A light indoor robot needs a tyre that grips smooth floors and comes off its rim by hand. The robot must reach 0.5 m/s at 220 rpm, and its front support is set for an axle 24 to 26 mm above the floor.

From the wheel's middle plane outward, on both sides, the rim has a well 27.8 mm across up to 6 mm, a rib 33.4 mm across from 6.2 to 7.3 mm, and a plain seat 30.4 mm across from 7.5 to 10 mm. The motor housing's flat face lies 11 mm inboard of the middle plane, and the tyre must not rub on it.

Each wheel carries up to 3.2 N and drives with up to 0.044 N m. We need 20,000 a year.

Speed and axle height lead to a diameter of 49.5 mm: the axle stands 24.75 mm high, and 220 rpm gives 0.57 m/s. A width of 20 mm leaves 1 mm to the motor housing.

I choose TPE, injection moulded. It grips and stretches like rubber but needs no curing. The peak push at the tread is 0.044 / 0.02475 = 1.8 N, which asks for friction of 0.56 under 3.2 N; that is to be tested on real floors.

The beads have a 29.7 mm bore, 0.7 mm under the rim's seat, so they hold by stretch. Each sits outside a rib, which keeps it from creeping inward. To pass the ribs, a bead stretches by 12 %.

The tyre is hollow behind a 2.5 mm tread, which saves material and lets it give a little. The moulding is stripped off its core, for which the beads stretch by half. Zigzag grooves 1 mm wide repeat 20 times round the tread. Their floors are flat and the tread is crowned, so they are 0.6 to 1 mm deep.

The model, in build123d:

```python
"""Tyre."""

import math
from build123d import *

TYRE_D, TYRE_W, TYRE_WALL, TYRE_STRETCH = 49.5, 20, 2.5, 0.7
TREADS, GROOVE_W, GROOVE_DEPTH, ZIGZAGS, ZIGZAG_SWING = 20, 1, 1.1, (3.6, 6.1), 1.5
RIM_D = 30.4
CUT = Mode.SUBTRACT
SIDES = (1, -1)


def across(axis, at):
    return {"X": Plane.YZ.offset(at), "Y": Plane.XZ.offset(-at), "Z": Plane.XY.offset(at)}[axis]


crown, side, bead = TYRE_D / 2, TYRE_W / 2, (RIM_D - TYRE_STRETCH) / 2
step, gap = math.pi * TYRE_D / TREADS / 2 + 0.05, GROOVE_W / 2
with BuildPart() as grooves:  # one pitch of the tread: zigzags round a hexagon, and the shoulders' cross cuts
    with BuildSketch(across("X", crown - GROOVE_DEPTH)):
        for s in SIDES:
            for at in ZIGZAGS:
                line = [(-step, at - ZIGZAG_SWING), (0, at), (step, at - ZIGZAG_SWING)]
                corners = [(v, s * (u - gap)) for v, u in line] + [(v, s * (u + gap)) for v, u in reversed(line)]
                Polygon(*corners[::s], align=None)
            with Locations((0, s * (ZIGZAGS[1] + side) / 2)):
                Rectangle(GROOVE_W, side - ZIGZAGS[1])
        with Locations((step - 0.6, 0)):
            Rectangle(GROOVE_W, 2 * (ZIGZAGS[0] - ZIGZAG_SWING + 0.3))
    extrude(amount=2 * GROOVE_DEPTH)
with BuildPart() as tyre:
    with BuildSketch(Plane.XZ) as section:
        with BuildLine():
            ThreePointArc((crown - 0.5, -side + 1.2), (crown, 0), (crown - 0.5, side - 1.2))
            for s in SIDES:
                ThreePointArc((crown - 0.5, s * (side - 1.2)), (crown - 0.8, s * (side - 0.7)), (crown - 1.4, s * (side - 0.45)))
                ThreePointArc((crown - 1.4, s * (side - 0.45)), (bead + 4, s * side), (bead, s * (side - 0.3)))
            FilletPolyline((bead, side - TYRE_WALL), (crown - TYRE_WALL, side - TYRE_WALL), (crown - TYRE_WALL, TYRE_WALL - side), (bead, TYRE_WALL - side), radius=1.5)  # hollow
            for s in SIDES:
                Line((bead, s * (side - TYRE_WALL)), (bead, s * (side - 0.3)))
        make_face()
    revolve(section.sketch, Axis.Z)
    with PolarLocations(0, TREADS, start_angle=4):
        add(grooves.part, mode=CUT)

result = tyre.part
```
